The forefinger control of a phone gimbal: a key in the back of the handle that works a small switch. Distances are outward from the handle's axis, and the key is centred on the switch.

- Window in the shell: 10.4 across x 12.4 along the handle, corners 3.2, widening outward at 1°. The inner face of its frame is at 17.5, and the frame is 13 x 15 outside.
- The shell's surface beside it is 22 to 24 out.
- Switch: body 6 x 6, top at 17.75; a 3 mm round button with its top at 18.8, 1 mm of travel, 2.5 N. The switch returns the key.
- Posts inside leave 15.6 mm free along the handle.
- The key must not fall out, and a hard squeeze must not crush the button.
- Volume: 300,000 a year.

A finger key that only slides 0.85 mm needs no hinge or spring of its own; one PC-ABS moulding does it. The key is 10 x 12 mm, 0.2 clear of the window on each side, and its face is 24 mm out with 1.2 mm rounded edges.

A 1 mm flange, 12 x 14, catches behind the frame by 0.8 mm and keeps the key in. The inside is cored to walls of 1.2 mm and a roof of 1.3. The rib under that roof is 1.3 thick too, though, and anything over about 0.8 draws the face in: expect a faint sink line along the middle, which a fine texture in the mould makes hard to see.

From the roof a rib reaches down to 18.8 over the button, just touching it at rest. The rib is 5.4 mm long and the button only 3, so that its ends can land on the switch's body and spare the button a hard squeeze. A straight rib would land too late: the body is 1.05 mm below 18.8, and the button bottoms after 1 mm and would take the squeeze first. So the rib's ends reach down to 18.6, with a notch 3.6 long between them that stays at 18.8 over the button. They land after 0.85 mm, 0.15 before the button bottoms, and the switch must click by then. Everything opens along the key's travel, so the mould needs no slides.

The part in OpenSCAD (millimetres):

```openscad
// Trigger.

$fn = 96;

DRAFT = 1;
SKIN = 1.2;
TRIGGER_W = 10;
TRIGGER_L = 12;
TRIGGER_SEAT = 17.5;
TRIGGER_FACE = 24;
TRIGGER_SWITCH_H = 5;
NOTCH_L = 3.6;  // in the presser's tip, over the button
NOTCH_H = 0.2;
TRIGGER_BOARD = [10, 23, 0.8];
TUBES = [[14, 12, 4], [11, 9, 2.5], [8, 6, 1]];  // the rod inside the handle: width, depth, corner; the switch's board lies on the first tube
ROD_Y = 7;

eps = 0.01;

// A block standing on z, with a rectangular plan and corners of radius r;
// its top edge is rounded by the radius round.
module block(z, w, l, h, r, taper = DRAFT, round = 0) {
    steps = round > 0 ? 24 : 0;
    arc_x = r - (h - round) * tan(taper) - round / cos(taper);
    arc = [
        for (i = [0:steps])
            let (a = taper + (90 - taper) * i / max(steps, 1))
            [arc_x + round * cos(a), h - round + round * sin(a)]
    ];

    translate([0, 0, z])
        hull()
            for (x = [-1, 1], y = [-1, 1])
                translate([x * (w / 2 - r), y * (l / 2 - r), 0])
                    rotate_extrude()
                        polygon(concat([[0, 0], [r, 0]], arc, [[0, h]]));
}

module key() {
    difference() {
        union() {
            block(TRIGGER_SEAT, TRIGGER_W, TRIGGER_L, TRIGGER_FACE - TRIGGER_SEAT, 3, round = 1.2);
            block(TRIGGER_SEAT - 1, TRIGGER_W + 2, TRIGGER_L + 2, 1, 4, taper = 0);
        }
        block(TRIGGER_SEAT - 1 - eps, TRIGGER_W - 2 * SKIN, TRIGGER_L - 2 * SKIN,
              TRIGGER_FACE - TRIGGER_SEAT - 0.3 + eps, 1.8);
    }
}

// presses the button with its notch; its ends land on the switch's body after 0.85, before the button bottoms
button_top = ROD_Y + TUBES[0][1] / 2 + TRIGGER_BOARD[2] + TRIGGER_SWITCH_H;

module presser() {
    size = [1.3, 5.4];
    h = TRIGGER_FACE - 1 - button_top + NOTCH_H;
    narrowing = 2 * h * tan(DRAFT);

    difference() {
        translate([0, 0, TRIGGER_FACE - 1])
            rotate([180, 0, 0])
                linear_extrude(height = h, scale = [1 - narrowing / size[0], 1 - narrowing / size[1]])
                    square(size, center = true);
        translate([-1, -NOTCH_L / 2, button_top - 1])
            cube([2, NOTCH_L, 1]);
    }
}

union() {
    key();
    presser();
}
```
